- Keeps condensate and spills away from four Peltier modules under a PCR cycler's sample block, and holds the modules square during assembly.
- Datum: centre of the heat sink's flat top; z up.
- Modules: together 102 x 71 mm, 4 mm thick.
- Block above them: 110 x 74 mm, corners 5 mm, underside at z 4; its edge rises to z 7.5.
- Drip pan: underside also at z 4, with an opening about 2.8 mm larger than the block all round.
- Pan bosses, 6.5 mm across, stand on the sink at (±66, ±21).
- Leads leave along the sink. Pairs of 1.9 mm wires, 5 mm apart, cross at x positive, y 30 and -6, and at x negative, y 6 and -30. Two flat sensor leads, 1.7 mm wide and reaching 1.2 mm above the sink, cross at x 1 and x -1.8, y positive.
- 4 to 100 °C, cycling all day; water and 70% ethanol.
- One per instrument, 3,000 a year.

Two gaps need closing: a flat one over the sink and an upright one between block and pan. One piece does both, without a joint where water could pass. Its stepped section can't be cut from sheet, so it is press moulded. Closed-cell silicone sponge stays soft from 4 to 100 °C, soaks up hardly any water and conducts little heat from the block.

The frame is 6 mm thick and is squeezed to 4 mm under both block and pan. It reaches 7 mm beyond the block, which puts about 4 mm of it under the pan and still clears the bosses by 0.75 mm.

On it stands a collar 4 mm wide, in a gap of 2.8 mm, so it presses on both walls. It ends level with the top of the block's edge at z 7.5.

The opening is 102.3 x 71.3 mm. That leaves 0.15 mm round the four modules as a group. Between them are gaps of 6 mm in x and 1 mm in y, which the frame doesn't fill, so each module must be pushed out into its corner to sit square while the stack is built. Nine slots in the underside take the leads, which are bedded in silicone so that no channel stays open.

CAD program (CadQuery, mm):

```python
"""Block gasket. A frame that squares the modules, and a collar that fills the gap between block and pan.

Drawn unsqueezed, z up; z = 0 lies 0.4 mm (FOAM_SINK) below the heat sink's top.
"""

import math
import cadquery as cq

GAP = 0.3
PELTIER_W = 48
PELTIER_L = 35
PELTIER_T = 4
LEAD_Y = 12
LEAD_D = 1.9
LEAD_PITCH = 5
BLOCK_W = 110
BLOCK_L = 74
BLOCK_R = 5
BLOCK_BASE = 3.5
PITCH = 9
BLOCK_SCREWS = [(x * PITCH, y * PITCH) for x in (-3, 3) for y in (-2, 2)]  # one through the middle of each module
PROBE_X = 1
CUTOUT_LEAD_X = -1.8
GASKET_T = 6
COLLAR_T = 4
COLLAR_GAP = 2.8
FOAM_SINK = 0.4  # sponge is drawn at its free thickness, sunk into both faces


def level(z):
    return cq.Workplane("XY", origin=(0, 0, z))


def block_plan(grow=0):
    return cq.Sketch().rect(BLOCK_W + 2 * grow, BLOCK_L + 2 * grow).vertices().fillet(BLOCK_R + grow)


def gasket_slots():
    """The leads lie in these, bedded in the silicone that bonds the gasket to the sink."""
    leads = [(math.copysign(57, x), y + math.copysign(LEAD_Y, x) + s * LEAD_PITCH / 2) for x, y in BLOCK_SCREWS for s in (-1, 1)]
    return (
        level(0)
        .pushPoints(leads)
        .rect(14, LEAD_D)
        .extrude(FOAM_SINK + LEAD_D)
        .union(level(0).center((PROBE_X + CUTOUT_LEAD_X) / 2, 40).rect(5, 14).extrude(FOAM_SINK + 1.2))
    )


frame = level(0).placeSketch(block_plan(7)).extrude(GASKET_T, taper=1)
collar = (
    level(GASKET_T)
    .placeSketch(block_plan((COLLAR_GAP + COLLAR_T) / 2))
    .extrude(FOAM_SINK + PELTIER_T + BLOCK_BASE - GASKET_T, taper=5)
)
block_pocket = level(GASKET_T).placeSketch(block_plan((COLLAR_GAP - COLLAR_T) / 2)).extrude(3, taper=-1)

# the window for the modules widens upwards by 1 degree a side
window_w = 6 * PITCH + PELTIER_W + GAP
window_l = 4 * PITCH + PELTIER_L + GAP
flare = 2 * GASKET_T * math.tan(math.radians(1))
window = (
    level(0)
    .rect(window_w, window_l)
    .workplane(offset=GASKET_T)
    .rect(window_w + flare, window_l + flare)
    .loft(ruled=True)
)

result = frame.union(collar).cut(block_pocket).cut(window).cut(gasket_slots())
```
